- Lower half of the housing that carries a satellite antenna on top of a drone's motor pod. 40,000 a year, two per aircraft.
- Datum: the pod cover's flat roof, z up, on the antenna's axis.
- The roof is flat only to 12.7 mm from that axis on the near side. It is 1.8 mm thick, with a Ø5 hole in the middle for the lead and two holes at y = ±6.5 for 2.2 × 6.5 mm thread-forming screws from below.
- The antenna weighs 14 g, is 36 mm across at its foot, and stands at z = 18.
- A cap, 45 mm outside and 42.2 mm inside, closes the housing from z = 18 up.
- Two cover screws, 30 mm from the axis, must stay reachable from above.
- Nothing here may screen radio signals.
- Outdoors, IP45, −20 to 50 °C.

Radio rules out metal and carbon-filled plastic, so the cup is moulded in PC-ABS.

The pod offers a small foot and the antenna needs a wide seat. The wall therefore flares from 24 mm at the roof to 45 mm at z = 18. At 22.5 mm radius the rim leaves a straight way for a key to the cover screws, 30 mm out. Since the cup only widens upward, it also comes out of a two-part mould.

Two posts over the screw holes do double duty. From below they take the screws, in 1.75 mm pilot holes 7 mm deep; their tops, at z = 18, carry the antenna.

At the rim an inner lip rises 2 mm, 42 mm across. It centres the cap with 0.1 mm of play each side and gives the adhesive a stepped joint, which water has to climb. A Ø5 hole in the 1.8 mm floor passes the lead.

Set bare on the roof, the foot misses IP45: nothing stops a jet from driving water under it to the lead's hole and the screw holes, and so into the pod. The cup is therefore bedded in silicone. Before it is screwed down, its foot gets an unbroken 1.5 mm bead in a ring 20 mm across, which runs outside all three holes; the screws then press the bead out to the foot's edge, where the surplus is wiped off. The silicone is a neutral alkoxy grade, since oxime grades can craze polycarbonate.

The part in CadQuery (millimetres):

```python
"""Antenna cup. z = 0 on the pod cover, where the foot is bedded in a ring of silicone, 20 across, outside the holes."""

import math
import cadquery as cq


def tan(degrees):
    return math.tan(math.radians(degrees))


WALL = 1.8  # moulded shells
CORNER_R, RIB_ROOT_R = WALL / 2, 0.6  # inside corners of mouldings: between walls, and at the roots of ribs and bosses
PILOT, BOSS_D = 1.75, 4.8  # for the 2.2 thread-forming screw
POD_RIM = 15
LID_H = 7
RTK_D = 45
RTK_FOOT_D = 24
RTK_SEAM = 40
RTK_SCREWS = [(0, 6.5), (0, -6.5)]


def sketch(corners):
    """A face within corners (x, y) or (x, y, radius)."""
    points = [c[:2] for c in corners]
    face = cq.Sketch().polygon(points + points[:1])
    for x, y, radius in [c for c in corners if len(c) > 2]:
        face = face.reset().vertices(cq.selectors.NearestToPointSelector((x, y, 0))).fillet(radius)
    return face.reset()


top, edge, foot = RTK_SEAM - POD_RIM - LID_H, RTK_D / 2, RTK_FOOT_D / 2
profile = sketch([
    (0, 0), (foot, 0), (foot + 1, 4, 4), (edge - 0.2, top - 4, 4), (edge, top), (edge - 1.5, top, 0.5),
    (edge - 1.55, top + 2), (edge - 2.55, top + 2), (edge - 2.7, top - 3.8, 2), (foot - 0.7, 4.9, 4),
    (foot - 1.4, WALL, CORNER_R), (0, WALL),
])
cup = cq.Workplane("XZ").placeSketch(profile).revolve(360, (0, 0, 0), (0, 1, 0))

# Round bosses, BOSS_D across at the top, widening toward the floor
boss_h = top - 1
for x, y in RTK_SCREWS:
    cup = cup.union(
        cq.Workplane(obj=cq.Solid.makeCone(BOSS_D / 2 + boss_h * tan(0.7), BOSS_D / 2, boss_h, cq.Vector(x, y, 1)))
    )
cup = cup.edges(
    cq.selectors.BoxSelector((-3, -9.5, WALL - 0.1), (3, 9.5, WALL + 0.1), boundingbox=True)
).fillet(RIB_ROOT_R)

cup = cup.cut(cq.Workplane("XY").pushPoints(RTK_SCREWS).circle(PILOT / 2).extrude(7))
cup = cup.cut(cq.Workplane("XY").circle(5 / 2).extrude(WALL))

result = cup
```
